- The hand grip of a locking knob: turned, it tightens a threaded barrel; pulled, it draws a spring-loaded plunger out of its hole.
- Datum: the barrel's outer end face.
- The barrel ends in a hexagon, 22 mm across flats, that runs 16 mm inward from the datum. A fixed boss begins about 21 mm inward.
- The plunger's 5 mm threaded end stands 12 mm out of the barrel. An M5 locknut, 8 mm across flats and 6.3 mm high, holds the grip on it.
- The pull is 9 mm, against about 13 N. The grip must still turn the barrel when pulled right out.
- Sweaty hands; it is used at every change of attachment.
- 20,000 pieces a year.

The grip must slide on the hexagon and never leave it. Its hexagon socket is 13 mm deep, so 4 mm still engages after the 9 mm pull. The hub that holds it stays about 8 mm clear of the boss.

A 3 mm floor closes the socket and takes the nut's clamping force. On its far side a well, 25 mm wide at the bottom, admits a nut driver and hides the plunger's end 4 mm below the rim.

For the hand there is a 54 mm rim, 22 mm high, with eight flutes 4 mm deep that give hold when wet. It is a 2.5 mm shell, since a solid knob would sink and cool slowly.

Polypropylene, injection moulded, resists sweat and needs no finish. The walls are drafted, and the hexagon widens toward its mouth, so the mould opens without slides.

The part in FreeCAD (millimetres):

```python
"""Knob grip. A fluted shell whose hub has a hexagon socket on one side of its floor and the nut's well on the other.

z points outward, away from the boss. z = 0 is the rim's inner edge; the barrel's outer end face, the datum, is at z = 6.
"""

import math

import FreeCAD as App
import Part
from FreeCAD import Vector

KNOB_D = 54
KNOB_H = 22
KNOB_HUB = 7
KNOB_FLUTES = 8
BARREL_AF, BARREL_L, BARREL_BORE, KNOB_PULL, KNOB_FLOOR = 22, 42, 29, 9, 3
KNOB_SOCKET = KNOB_PULL + 4  # pulled right out, the grip is still on the barrel's hexagon
PLUNGER = [(11, -8), (11, 6), (8.5, BARREL_BORE - KNOB_PULL), (7, BARREL_L), (5, BARREL_L + 12)]  # (diameter, end)


def polar(radius, angle, z):
    """The point at a radius and an angle in degrees, at height z."""
    return Vector(radius * math.cos(math.radians(angle)), radius * math.sin(math.radians(angle)), z)


def hexagon(af, z):
    """A hexagon's outline at height z, by its width across flats."""
    radius = af / 2 / math.cos(math.radians(30))
    return Part.makePolygon([polar(radius, 60 * i, z) for i in range(6)], True)


def fluted(inset, height):
    """A drafted, fluted body, drawn in from the knob's outline by inset."""
    pitch = 360 / KNOB_FLUTES
    centre = r + 1
    outlines = []
    for z, draft in ((0, 0), (height, height / 30)):
        rim, flute = r - inset - draft, 5 + inset + draft
        # half the angle that a flute takes out of the rim
        half = math.degrees(math.acos((rim**2 + centre**2 - flute**2) / (2 * rim * centre)))
        edges = []
        for i in range(KNOB_FLUTES):
            angle = (i + 0.5) * pitch
            start, end = polar(rim, angle - half, z), polar(rim, angle + half, z)
            following = polar(rim, angle + pitch - half, z)
            edges.append(Part.Arc(start, polar(centre - flute, angle, z), end).toShape())
            edges.append(Part.Arc(end, polar(rim, angle + pitch / 2, z), following).toShape())
        outlines.append(Part.Wire(edges))
    return Part.makeLoft(outlines, True)


r, floor = KNOB_D / 2, KNOB_SOCKET - KNOB_HUB

# the socket widens by 1 degree towards its mouth
socket_af = BARREL_AF + 0.3
mouth_af = socket_af + 2 * KNOB_SOCKET * math.tan(math.radians(1))
socket = Part.makeLoft([hexagon(mouth_af, -KNOB_HUB), hexagon(socket_af, floor)], True)

hub = Part.makeCone(15.5, 16, KNOB_HUB + KNOB_H - 1, Vector(0, 0, -KNOB_HUB))
well = Part.makeCone(12.5, 13, KNOB_H - floor - KNOB_FLOOR, Vector(0, 0, floor + KNOB_FLOOR))
hole = Part.makeCylinder((PLUNGER[-1][0] + 0.3) / 2, KNOB_HUB + KNOB_H, Vector(0, 0, -KNOB_HUB))

result = fluted(0, KNOB_H).cut(fluted(2.5, KNOB_H - 2.5)).fuse(hub).cut(well).cut(socket).cut(hole)
Part.show(result)
```
